This piece joins a centrifuge rotor's hub to the spindle's teeth and keeps the tie-down stem captive. Take the hub's top face as datum. The hub is 42 mm across there, tapers 7° a side, and has a 26 mm bore 29 mm deep above a 20 mm throat, with four M3 tapped holes on a 32 mm circle. The spindle's 16 mm end face lies 25 mm below datum and carries teeth 10 mm tall. Two 4 m6 x 8 mm dowels, 22 mm below datum with 9.6 mm between their ends, pass 3 N m to those teeth. The stem has an 11.95 mm shank ending 8 mm below datum, a 6 mm waist and an M8 x 1.25 thread from 22.5 mm down; it must lift 7.5 mm but never fall out. A washer, 7.5 mm above datum, presses with 4.5 kN. 100 a year, autoclaved.

Each dowel takes 3 N m / (2 × 6.4 mm) = 234 N as a short cantilever, which presses its hole with about 110 MPa at the edge. That suits 7075-T6, turned and anodised.

The 25.95 mm spigot is 28.5 mm long, so the shoulder seats first. The dowel holes are reamed straight across to 3.99 mm for a light press. The hub's bore then closes their outer ends, so the dowels cannot fly out.

Inside, a 30° funnel leads from 20 to 17 mm and guides the teeth in without a ledge. The 17 mm bore ends 1 mm above the teeth. Next comes 5 mm of M8 thread: the stem is screwed through it once, then floats on its waist with 8.5 mm of lift. A 12 mm bore, 16.5 mm deep, guides the shank. The screw heads sink 0.5 mm below the top face, clear of the washer.

The part in build123d (millimetres):

```python
"""Pin carrier."""

from math import radians, tan
from build123d import *

EDGE = 0.5
PLAY = 0.05
HUB_R = 21
HUB_Z = 90
HUB_TAPER = 7
THROAT_D = 20
SEAT_D = 26
CARRIER_H = 7.5
SPIGOT_L, TEETH_D, TEETH_LEAD = 28.5, 17, 30  # room for the spindle's teeth, funnelled from the throat at this angle
DRIVE_PIN_D = 4
DRIVE_PIN_DROP = 22
PIN_HOLE_D = 3.99  # a light press on the m6 dowel
SPINDLE_GAP, TOOTH_H = 1, 10
PILOT_D = 12
PILOT_DEPTH = 16.5
SCREWS, SCREW_CIRCLE_R, SCREW_ANGLE = 4, 16, 45
CLEAR_D = 3.4
SINK_D = 6
SINK_DEPTH = 3.5
THREAD_D = 8
SPINDLE_Z = HUB_Z - DRIVE_PIN_DROP - DRIVE_PIN_D / 2 - SPINDLE_GAP
KEEPER_Z = SPINDLE_Z + TOOTH_H + SPINDLE_GAP - HUB_Z
SCREW_PLACES = [p.position for p in PolarLocations(SCREW_CIRCLE_R, SCREWS, SCREW_ANGLE)]


def slope(angle):
    return tan(radians(angle))


def corners(sketch, *points):
    return [sketch.vertices().sort_by_distance(p)[0] for p in points]


def carrier_profile():
    spigot_r, top_r, pilot_z = (SEAT_D - PLAY) / 2, HUB_R - CARRIER_H * slope(HUB_TAPER), CARRIER_H - PILOT_DEPTH
    funnel_z = (THROAT_D - TEETH_D) / 2 / slope(TEETH_LEAD) - SPIGOT_L
    with BuildSketch() as profile:
        Polygon((THROAT_D / 2, -SPIGOT_L), (spigot_r, -SPIGOT_L), (spigot_r, 0), (HUB_R, 0), (top_r, CARRIER_H), (PILOT_D / 2, CARRIER_H),
                (PILOT_D / 2, pilot_z), (THREAD_D / 2, pilot_z), (THREAD_D / 2, KEEPER_Z), (TEETH_D / 2, KEEPER_Z),
                (TEETH_D / 2, funnel_z), align=None)
        chamfer(corners(profile, (spigot_r, -SPIGOT_L), (PILOT_D / 2, CARRIER_H)), EDGE)
    return profile.sketch


profile = carrier_profile()
with BuildPart() as carrier:
    with BuildSketch(Plane.XZ):
        add(profile)
    revolve()
    with Locations((0, 0, CARRIER_H)), Locations(*SCREW_PLACES):
        CounterBoreHole(CLEAR_D / 2, SINK_D / 2, SINK_DEPTH, CARRIER_H)
    with Locations(Plane.YZ * Pos(0, -DRIVE_PIN_DROP)):
        Hole(PIN_HOLE_D / 2)

result = carrier.part
```
